Four posts in each robot carry a 44 g circuit board above a sheet-metal floor and back up the screws of the drives, which makes 2,000 posts a year. Taking the floor's top as z 0 and the wall's inner face as x 0, the board's underside is at z 40.2 and its M3 screw reaches 6 mm down; two M3 screws come through the wall at z 7.2 and 17.2, of which the lower must hold without a nut and the upper is long enough for one, and stall torque loads them with about 8 N. The floor is 1.5 mm thick with a battery holder flat beneath it, has a 2.6 mm locating hole at x 5, and meets the wall in a 1.25 mm inside radius, while the drive's case begins 4.5 mm to one side of the screws' line.

Screws enter from two directions, so a solid square bar is simpler than a tube or a folded bracket. Acetal saws, drills and taps cleanly, and 6.35 mm stock leaves 1.4 mm to the drive's case. Each post is sawn to 41.3 mm and stands 40.2 mm tall on its milled foot.

The lower cross hole is tapped M3 through the full 6.35 mm. The upper one is a 3.2 mm clearance hole, so its screw clamps the post with a nut. The top has 8 mm of M3 thread in a 10.5 mm deep hole. The mouths where the screws enter are countersunk to 3.8 mm.

A 2.4 mm spigot milled on the foot drops into the floor and, with the wall, stops the post turning before it is screwed. It is 1.1 mm long, so it stays clear of the battery holder, and sits 1.8 mm off centre to meet its hole. A 1.5 mm chamfer clears the bend.

The model, in OpenSCAD:

```openscad
// Post. It stands on the floor at z = 0. Here x = 0 is the bar's middle, and its +x face, at x = 3.175, lies on the wall. The drive's lower screw runs into its thread, and the upper one through it to a nut.

$fn = 96;
eps = 0.01;

M3 = 3;
M3_CORE = 2.5;
M3_CLOSE = 3.2;
EAR_PITCH = [49.5, 10];
TYRE_D = 66;
AXLE_Z = TYRE_D / 2;
SHEET_T = 1.52;
FLOOR_Z = 19.3;
FLOOR_TOP = FLOOR_Z + SHEET_T;
POST_W = 6.35;
POST_THREAD = 8;
POST_DRILL = 10.5;
POST_MOUTH = 3.8;
SPIGOT_D = 2.4;
SPIGOT_L = 1.1;
SPIGOT_INSET = 1.8;
SPIGOT_LEAD = 0.3;
POST_HEEL = 1.5;  // chamfer that clears the wall's bend
BOARD_Z = 61;
POST_L = BOARD_Z - FLOOR_TOP;
EAR_Z = [AXLE_Z - EAR_PITCH[1] / 2, AXLE_Z + EAR_PITCH[1] / 2];

module bar() {
    rotate([90, 0, 0])
        linear_extrude(POST_W, center = true)
            polygon([
                [-POST_W / 2, 0],
                [POST_W / 2 - POST_HEEL, 0],
                [POST_W / 2, POST_HEEL],
                [POST_W / 2, POST_L],
                [-POST_W / 2, POST_L]
            ]);
}

module spigot() {
    translate([-SPIGOT_INSET, 0, -SPIGOT_L])
        rotate_extrude()
            polygon([
                [0, 0],
                [SPIGOT_D / 2 - SPIGOT_LEAD, 0],
                [SPIGOT_D / 2, SPIGOT_LEAD],
                [SPIGOT_D / 2, SPIGOT_L + eps],
                [0, SPIGOT_L + eps]
            ]);
}

// Hole down from z = 0, with a 90 degree countersink at its mouth
module countersunk_hole(d, depth) {
    translate([0, 0, -depth])
        cylinder(h = depth + eps, d = d);
    translate([0, 0, -POST_MOUTH / 2])
        cylinder(h = POST_MOUTH / 2 + eps, r1 = 0, r2 = POST_MOUTH / 2 + eps);
}

module post() {
    difference() {
        union() {
            bar();
            spigot();
        }
        for (hole = [[EAR_Z[0], M3], [EAR_Z[1], M3_CLOSE]])
            translate([POST_W / 2, 0, hole[0] - FLOOR_TOP])
                rotate([0, 90, 0])
                    countersunk_hole(hole[1], POST_W + eps);
        translate([0, 0, POST_L])
            countersunk_hole(M3, POST_THREAD);
        translate([0, 0, POST_L - POST_DRILL])
            cylinder(h = POST_DRILL + eps, d = M3_CORE);
    }
}

post();
```
